- 1,200 a year of the turning ring that holds the magnets of a drone's outrunner motor and closes their magnetic circuit.
- Datum: the motor's mounting face, on the shaft axis; heights are upward.
- Magnet ring: 40 poles, 87.34 mm outside, 84 mm inside, 18 mm high. Its lower edge must stand at 11 mm, level with the stator.
- Motor cover: comes down from above with an 87.34 mm spigot from 33.5 to 36 mm, its first 0.5 mm chamfered, and a flat seat at 36 mm that reaches out to 90 mm.
- Fixed base flange below: 87 mm across, upper face at 2.5 mm. The ring must not touch it.
- Magnets and cover are bonded in.
- Loads: 4.3 N m of torque at 4,170 rpm; field in the air gap about 0.7 T.
- Spray drift and daily rinsing reach the outside.

The ring must carry flux, so aluminium is out; S235 mild steel conducts it well and turns easily. Half a pole, 3.4 mm of arc, feeds into the wall. At 0.7 T across the gap, a 1.3 mm wall works at about 1.8 T. That is close to saturation, so the wall should not be thinner. The outside comes to 90 mm, flush with the cover.

The bore is 87.4 mm from 11 mm upward, which leaves 0.03 mm all round for adhesive at both magnets and cover. Below that it narrows to 86.6 mm. The 0.4 mm step sets the magnets' height while the bond cures.

The cover's bond has 2 mm of full depth, about 550 mm². Torque puts 98 N on it, or 0.18 MPa.

The ring starts at 4 mm, 1.5 mm clear of the fixed flange. Mild steel rusts in spray, so it is painted, with the bonding faces masked.

CAD program (build123d, mm):

```python
"""Motor yoke."""

from build123d import *

STATOR_Z = 11
MOTOR_D = 90
YOKE_BORE = 87.4
YOKE_LEDGE = 86.6
YOKE_Z = 4
YOKE_H = 32


def spot(point, direction=(0, 0, 1)):
    """A place at the point, with z along the direction."""
    return Location(Plane(origin=point, z_dir=direction))


def drill(start, direction, diameter, depth):
    """A flat-bottomed hole in the piece that is being built."""
    with Locations(spot(start, direction)):
        Cylinder(diameter / 2, depth, align=(Align.CENTER, Align.CENTER, Align.MIN), mode=Mode.SUBTRACT)


STANDING = (Align.CENTER, Align.CENTER, Align.MIN)
UP = (0, 0, 1)

with BuildPart() as yoke:
    with Locations((0, 0, YOKE_Z)):
        Cylinder(MOTOR_D / 2, YOKE_H, align=STANDING)
    Hole(YOKE_LEDGE / 2)
    drill((0, 0, STATOR_Z), UP, YOKE_BORE, YOKE_H)  # the magnets stand on the step

result = yoke.part
```
